Customers connect their backing line to our diffusion pump at an upward-facing ISO-F 100 port. Design the pump's half of that joint.
- The customer's flange is flat, 165 mm outside with a 102 mm bore. Eight M8 screws on a 145 mm circle hold it, in pairs that straddle the pump's middle plane.
- The port stands on a vertical steel tube, 130 mm outside with a 3 mm wall, and is joined to it permanently and vacuum-tight.
- A rubber ring of 110 mm bore and 4 mm cord makes the seal. It should be squeezed by about a quarter when the two metal faces touch.
- Inside are vacuum and traces of silicone oil; outside is a workshop.
- The joint is opened for flushing the tube, so the screws are undone repeatedly.
- 200 a year.

The standard fixes the 165 mm outside, the 102 bore and the bolt circle. The tube decides how the screws hold. A nut 13 mm across flats would stand 72.5 - 6.5 - 65 = 1 mm from it, right on the weld. So the eight holes are tapped M8, and the 12 mm thickness gives them one and a half diameters of thread.

The groove runs from 110 to 120.4 mm and is 3 deep, which squeezes the 4 mm cord by 25%. Its section is 15.6 mm² for 12.6 mm² of rubber, so the ring has room to spread. The threads go right through, but they lie 8 mm outside the groove and open no path into the vacuum.

The flange is turned from S235, which welds to the steel tube, and nickel plated inside. The threads are cut after welding, because the weld runs only 3.5 mm from them.

The model, in build123d:

```python
"""Foreline flange."""

from build123d import *

OUTLET = dict(d=165, bore=102, t=12, circle=145, holes=8, hole=8, ring=(110, 4))  # tapped M8, as the riser leaves no room for nuts
GROOVE_WIDE, GROOVE_DEEP = 1.3, 0.75  # in cords
UP = (Align.CENTER, Align.CENTER, Align.MIN)


def disc(d, t, *holes):
    """A round plate with groups of holes: (diameter, places)."""
    with BuildPart() as piece:
        Cylinder(d / 2, t, align=UP)
        for size, places in holes:
            with Locations(*places):
                Hole(size / 2)
    return piece.part


def tube(d, bore, h):
    return disc(d, h, (bore, [(0, 0)]))


def groove(ring):
    """Inner radius, outer radius and depth of an O-ring's face groove."""
    bore, cord = ring
    return bore / 2, bore / 2 + GROOVE_WIDE * cord, GROOVE_DEEP * cord


def flange(d, bore, t, circle, holes, hole, ring):
    inner, outer, depth = groove(ring)
    with BuildPart() as piece:
        add(tube(d, bore, t))
        with BuildSketch(Plane.XY.offset(t)):
            Circle(outer)
            Circle(inner, mode=Mode.SUBTRACT)
        extrude(amount=-depth, mode=Mode.SUBTRACT)
        with PolarLocations(circle / 2, holes, 180 / holes):
            Hole(hole / 2)
    return piece.part


result = flange(**OUTLET)
```
